A satellite antenna has to stand clear of the waves above an underwater vehicle, and this part holds and shields it. The datum is a flat on the hull, 191 x 77 mm with 20 mm corners. The antenna's stalk, 16 mm thick, rises from the flat 35 mm ahead of its centre. Its oval head, 129 x 49 mm and 20 mm high, starts 219 mm above the flat and is closed by a glued lid, 140 x 60 mm, with a 3 mm deep spigot.

The flat has M6 threads 44 mm ahead of the stalk and 88 mm behind it, 27 mm to either side. A whip antenna with a 22 mm hexagon stands 107 mm behind the stalk. Water drags with about 20 N at 2 m/s, and the sea presses with 60 bar. No metal may shade the antenna. Twelve are needed a year.

Radio waves rule out metal, and twelve a year do not pay for a mould with a deep core. The mast is sintered in PA12 in one piece and painted.

The blade is a symmetric streamlined section, 126 x 40 mm at the foot and 102 x 32 mm at the top. It is solid apart from a 17.5 mm hole for the stalk, so the sea has no empty space to crush. At 20 N of drag, strength is no concern; the stalk and the antenna's head set the size.

On top, an oval pod of 140 x 60 mm with 5 mm walls fits the head with 0.4 mm all round, and the lid's spigot comes down onto it. The foot is 190 x 76 mm and 12 mm thick, which takes M6 countersunk heads flush. A 28 mm hole through the foot lets the whip's hexagon sit directly on the hull, where it seals.

The part in CadQuery (millimetres):

```python
"""Mast. The origin lies on the hull's axis, in line with the stalk: the flat is at z = 150, its centre at x = -35. x points forward, z up."""

from math import cos, pi, sqrt
import cadquery as cq

PORT_FACE_D = 28
STEM_D = 16
MAST_Y, MAST_FACE, FOOT_T, FOOT_L, FOOT_W, FOOT_ROUND, FOOT_X = 3440, 150, 12, 190, 76, 20, -35
MAST_SCREWS = [(x, y) for x in (44, -88) for y in (-27, 27)]
MAST_ROWS = ((161, 44, 126, 40), (366, 38, 102, 32))  # height, leading edge, chord, thickness
POD_L = 140
POD_W = 60
POD_Z = 364
POD_H = 28
POD_WALL = 5
WHIP_Y = 3547
CLEAR = {2.5: 2.7, 3: 3.4, 4: 4.5, 5: 5.5, 6: 6.6, 8: 9, 10: 11}
SUNK_HEAD = 2.24


def foil(z, nose, chord, thick):
    """Symmetric NACA section with its leading edge at x = nose and a trailing edge 1.2 thick."""
    half = lambda s: 5 * thick * (0.2969 * sqrt(s) - 0.126 * s - 0.3516 * s**2 + 0.2843 * s**3 - 0.1036 * s**4) + 0.6 * s
    side = [(nose - chord * s, half(s)) for s in ((1 - cos(pi * k / 8)) / 2 for k in range(9))]
    points = [*side[::-1], *[(x, -y) for x, y in side[1:]]]
    return cq.Workplane("XY").workplane(offset=z).spline(points).close().val()


foot = (
    cq.Workplane("XY", origin=(FOOT_X, 0, MAST_FACE))
    .box(FOOT_L, FOOT_W, FOOT_T, centered=(True, True, False))
    .edges("|Z")
    .fillet(FOOT_ROUND)
    .faces(">Z")
    .edges()
    .fillet(2)
    .faces(">Z")
    .workplane(origin=(0, 0, 0))
    .pushPoints(MAST_SCREWS)
    .cskHole(CLEAR[6], SUNK_HEAD * 6, 90)
    .pushPoints([(MAST_Y - WHIP_Y, 0)])
    .hole(PORT_FACE_D)
)

blade = cq.Workplane(obj=cq.Solid.makeLoft([foil(*row) for row in MAST_ROWS]))

pod = (
    cq.Workplane("XY")
    .workplane(offset=POD_Z - 10)
    .ellipse(POD_L / 2 - 4, POD_W / 2 - 12)
    .workplane(offset=10)
    .ellipse(POD_L / 2, POD_W / 2)
    .workplane(offset=POD_H)
    .ellipse(POD_L / 2, POD_W / 2)
    .loft(ruled=True)
)
room = (
    cq.Workplane("XY")
    .workplane(offset=POD_Z + POD_WALL)
    .ellipse(POD_L / 2 - POD_WALL, POD_W / 2 - POD_WALL)
    .extrude(POD_H)
)
stem = cq.Workplane("XY").circle(STEM_D / 2 + 0.75).extrude(POD_Z + POD_H)

result = foot.union(blade).union(pod).cut(room).cut(stem)
```
